A drone arm carries a navigation light in its rounded nose. This part closes the lamp's room and lets the light out forward.
- Datum: the centre of the nose's 59 mm radius, in the body's flat underside; x forward, z up.
- The room runs from x 46.5 to the nose's surface, 25.2 mm wide and 13 mm high, open in front and below.
- The LEDs sit on a board at the room's back wall and shine along x.
- Two M2.5 threads go up into the underside at (50, ±15.6).
- Guards 3 mm deep stand under the body from x 51 on, outside y ±18.6.
- Behind the room lies a round cover, 43.5 mm in radius about the datum, which stands 0.5 mm below the underside.
- The front should follow the nose, and the points of light should be blurred.
- Sun, grit, spray and hosing; 1,500 a year.

The light has to get out through something that survives knocks, so the lens is clear polycarbonate, injection moulded as one piece: a curved window standing on a flat plate. The grade is UV-stabilised, as plain polycarbonate yellows and grows brittle in the sun. Grit still scratches it, so the lens is changed when the window has gone dull.

The window is 2 mm thick at its foot and about 1.6 mm at the top, and follows the 59 mm radius, flush with the nose. It is 24.8 mm wide at its foot and 12.8 mm high, which leaves 0.2 mm to the room at each side and on top. Left open, that gap, which the draft widens to 0.4 mm at the upper corners, lets the hose in, so the window's sides and top are bedded in neutral-cure silicone, together with the plate. The silicone is spread on before the lens is pushed up, wiped flush in front, and cut with a thin blade when the lens is changed. The window's faces have 1° of draft, so the mould opens straight along z. Seven upright flutes on the inner face spread the light of the single LEDs sideways.

The plate closes the room from below. It starts at x 44, so it laps 2.5 mm over the back wall and leaves a face to seal on, and stays 0.5 mm clear of the cover. At 2 mm thick it stays 1 mm above the tips of the guards. Two 2.9 mm holes take the screws.

The part in CadQuery (millimetres):

```python
"""Lens, in clear UV-stabilised polycarbonate."""

import math
import cadquery as cq

CLEAR = {2: 2.4, 2.5: 2.9, 3: 3.4, 4: 4.5, 5: 5.5}  # clearance holes
NOSE_R = 59
TOE_Y = 18.6
LAMP_HALF = 12.6
LAMP_H = 13
LENS_T, LENS_DRAFT, LENS_PLAY = 2, 1, 0.2  # neutral-cure silicone fills the play round the window
LENS_SCREW = (50, 15.6)
LENS_BACK_X = 44  # the plate laps over the lamp room's wall
LENS_FLUTES, LENS_FLUTE_R = 7, 0.8


def both_sides(*points):
    return [(x, side * y) for x, y in points for side in (1, -1)]


def make_lens():
    """A fluted window on a plate that closes the nose from below; its origin is the centre of the nose's radius, in the body's underside."""
    height, half = LAMP_H - LENS_PLAY, LAMP_HALF - LENS_PLAY
    lean = height * math.tan(math.radians(LENS_DRAFT))
    sides = (
        cq.Workplane("YZ")
        .polyline([(-half, 0), (half, 0), (half - lean, height), (-half + lean, height)])
        .close()
        .extrude(NOSE_R + 1)
    )
    window = (
        cq.Workplane("XZ")
        .polyline([(NOSE_R - LENS_T, 0), (NOSE_R, 0), (NOSE_R - lean, height), (NOSE_R - LENS_T + lean, height)])
        .close()
        .revolve(360, (0, 0, 0), (0, 1, 0))
        .intersect(sides)
    )

    flute = cq.Solid.makeCone(LENS_FLUTE_R + lean, LENS_FLUTE_R, height - 1)
    flutes = (
        cq.Workplane("XY")
        .polarArray(NOSE_R - LENS_T + lean, -9, 18, LENS_FLUTES)
        .eachpoint(lambda loc: flute.moved(loc))
    )

    plate_y = TOE_Y - LENS_PLAY
    plate_x = math.sqrt(NOSE_R**2 - plate_y**2)
    plate = (
        cq.Workplane("XY")
        .moveTo(LENS_BACK_X, -plate_y)
        .lineTo(plate_x, -plate_y)
        .threePointArc((NOSE_R, 0), (plate_x, plate_y))
        .lineTo(LENS_BACK_X, plate_y)
        .close()
        .extrude(-LENS_T)
        .edges("|Z")
        .edges("<X")
        .fillet(2)
        .faces(">Z")
        .workplane(origin=(0, 0, 0))
        .pushPoints(both_sides(LENS_SCREW))
        .hole(CLEAR[2.5])
    )
    return window.union(flutes).union(plate)


result = make_lens()
```
